A stepper motor's shaft carries a sealed round case filled with silicone oil of 3000 cSt, and a free mass inside it must calm the rotor's ringing after each step. The chamber is 47 mm in diameter and 17 mm long. An axle of 5.96 mm stands in its middle, and the mass turns on it in two flanged PTFE bearings: bore 6, outside 8, length 6, flange 12 × 1 mm. The mass needs at least 550 g cm² of inertia and a drag through the oil of about 0.03 N m s. It is driven by the oil alone, at about 300 rpm, and is never serviced. The yearly need is 120.

The chamber is small, so density decides the material. In brass the slug weighs about 0.23 kg and has ½ × 0.23 × 23.3² = 62 kg mm², or some 620 g cm². Aluminium would give about 200 and miss the need. C360 also turns freely.

The oil film sets the other sizes. With 0.2 mm all round, the slug is 46.6 mm across and 16.6 mm long. The rim then drags with 2π × 2.9 × 0.0233³ × 0.0166/0.0002 = 0.019 N m s, and the two faces add about 0.013.

The bearings press into a bore of 7.98 mm. Their flanges sit in recesses 0.9 mm deep and stand 0.1 mm proud, so plastic touches the chamber's ends first and a film always remains beside the brass. The rim is held to h8 and runs true to the bore within 0.04 mm, since an uneven film would change the drag. All outer edges are chamfered 0.5 mm.

CAD program (CadQuery, mm):

```python
"""Damper slug. The free mass: two plain bearings centre it on the lid's axle, in a film of silicone oil whose shear damps the rotor."""

import cadquery as cq

EDGE = 0.3
PIN_FIT = 0.02
DAMPER_L = 28
DAMPER_EDGE = 0.5
DAMPER_BORE = 47
DAMPER_FLOOR = 4.5
DAMPER_FILM = 0.2
LID_L = 6.5
SLEEVE_BEARING_D = 8
THRUST_FACE_D = 12
THRUST_FACE_T = 1
THRUST_FACE_PROUD = 0.1

SLUG_D, SLUG_L = DAMPER_BORE - 2 * DAMPER_FILM, DAMPER_L - DAMPER_FLOOR - LID_L - 2 * DAMPER_FILM
SLUG_BORE, SLUG_RECESS = SLEEVE_BEARING_D - PIN_FIT, (THRUST_FACE_D + 0.5, THRUST_FACE_T - THRUST_FACE_PROUD)

recess, depth = SLUG_RECESS
result = (
    cq.Workplane("XY")
    .circle(SLUG_D / 2)
    .extrude(SLUG_L)
    .edges("%CIRCLE")
    .chamfer(DAMPER_EDGE)
    .faces(">Z")
    .workplane()
    .cboreHole(SLUG_BORE, recess, depth)
    .faces("<Z")
    .workplane()
    .hole(recess, depth)
    .edges(cq.selectors.RadiusNthSelector(0))
    .chamfer(EDGE)
)
```
